To sense rain, a mowing robot measures conduction between two metal points, 7 mm apart, on top of its control panel's window. Each point sits in a 2.1 mm hole, 6.2 mm long, under a counterbore 3.8 mm across and 0.7 mm deep; 20.1 mm below the counterbore's floor lies a circuit board with a spring contact for each, 5 mm high when free and with 1.5 mm of stroke. The point must touch that contact whenever the window is fitted, let no water past, and stay clean-surfaced outdoors; 60,000 a year.

The spring contact settles the length. The tip must end between 3.5 and 5 mm above the board, which means a shank of 15.1 to 16.6 mm. At 16 mm it presses the contact by 0.9 mm, with room for error both ways.

A shank of 2 mm leaves 0.05 mm all round in the hole for glue, which holds the pin and seals it. The head is 3.6 mm across and 1.2 mm high. It bears on the counterbore's floor and stands 0.5 mm proud, where drops can bridge to its neighbour. Its edge is rounded.

Stainless wire keeps a conducting surface without plating. Cold heading forms the head from the wire with almost no waste, and a small taper at the tip helps it into the hole.

The part in CadQuery (millimetres):

```python
"""Rain electrode. A pin whose head bears on z = 0."""

import cadquery as cq

RAIN_D = 2
RAIN_HEAD = 3.6
RAIN_LENGTH = 16

shank = RAIN_D / 2
pin = (
    cq.Workplane("XZ")
    .moveTo(0, -RAIN_LENGTH)
    .lineTo(shank - 0.3, -RAIN_LENGTH)
    .lineTo(shank, 0.5 - RAIN_LENGTH)
    .lineTo(shank, 0)
    .lineTo(RAIN_HEAD / 2, 0)
    .lineTo(RAIN_HEAD / 2, 1.2 - 0.6)
    .tangentArcPoint((RAIN_HEAD / 2 - 0.6, 1.2), relative=False)
    .lineTo(0, 1.2)
    .close()
    .revolve(360, (0, 0), (0, 1))
)

result = pin
```
